A transfer cart's end module needs a skin over its outer beam and down to the track where a truck runs. People step on it. Distances are from the front plate's back face; heights are from the top of the beam's inner web.

- The skin's upper surface meets the front plate's top edge, 260 mm up.
- The web's top edge, 462 to 482 mm out, supports it at height 0.
- It ends against a rail bar at 857 mm, whose foot is at height 0.
- Underneath turns a wheel 340 mm across, centred 230 mm out at height −22.5.
- A truck passes above, beyond 700 mm.
- The side plates' inner faces are 3,562 mm apart. Cutting tables take 3 m.
- A person weighs 1.5 kN with tools.

The skin has to cover a tall beam and a low track bed. Three welded strips would do it, but that puts two long seams where water and concrete collect. One S235 sheet with two bends does the same job, in two lengths of 1,781 mm that are butt welded on the centre line.

From the front plate the top runs level for 332 mm, slopes down over the next 116 mm, then runs level for 409 mm to the rail bar. The wheel decides where the slope may go: its underside stays 33 mm clear of the flange.

I use 7.9 mm plate. Between web and rail bar it spans 375 mm. A 1.5 kN person in the middle, carried by a 300 mm strip, gives 141 N·m / 3,150 mm³ = 45 MPa. The bends have a 12 mm inside radius, one and a half times the thickness, so the plate folds without cracking.

Smooth painted steel is slippery underfoot when wet, so both level parts, 332 and 409 mm wide, get a gritted non-slip paint over their full length. It goes on after welding, which would burn it, and stops at the rail bar, whose top stays smooth for the truck's wheels.

The model, in CadQuery:

```python
"""Outer deck, one of its two halves.

x = 0 is the front plate's outer face, 38.1 ahead of its back face; z = 0 lies 225 below the web's top edge; y = 0 is the middle of this half.
"""

import math

import cadquery as cq

T8 = 7.94
T19 = 19.05
T38 = 38.1
SIDES = (-1, 1)
RAIL_W = 50
CAR_W = 3600
TOP = 485
DECK_UNDER = 225
DECK = DECK_UNDER + T8
DECK_RADIUS = 12
INSIDE_Y = CAR_W / 2 - T19  # plates over 3000 are two halves, butt welded on the centre line
OUTER_CREST = 370
OUTER_FOOT = 486
TRACK_X = 1150
TRACK_GAUGE = 460
TRACK_XS = [TRACK_X + s * TRACK_GAUGE / 2 for s in SIDES]
OUTER_SKIN = [(TRACK_XS[0] - RAIL_W / 2, DECK), (OUTER_FOOT, DECK), (OUTER_CREST, TOP), (T38, TOP)]

# The underside: both level runs lie T8 lower, and the bends shift along with them
bend = math.atan2(TOP - DECK, OUTER_FOOT - OUTER_CREST)
shift = T8 * math.tan(bend / 2)
underside = [
    (OUTER_SKIN[0][0], DECK - T8),
    (OUTER_FOOT - shift, DECK - T8),
    (OUTER_CREST - shift, TOP - T8),
    (T38, TOP - T8),
]

# both level tops get gritted non-slip paint after welding
deck = (
    cq.Workplane("XZ", origin=(0, INSIDE_Y / 2, 0))
    .polyline(OUTER_SKIN + underside[::-1])
    .close()
    .extrude(INSIDE_Y)
)

# Each bend has DECK_RADIUS inside and one thickness more outside
for (x, z), radius in [
    (OUTER_SKIN[1], DECK_RADIUS),
    (underside[1], DECK_RADIUS + T8),
    (OUTER_SKIN[2], DECK_RADIUS + T8),
    (underside[2], DECK_RADIUS),
]:
    deck = deck.edges(cq.selectors.NearestToPointSelector((x, 0, z))).fillet(radius)

result = deck
```
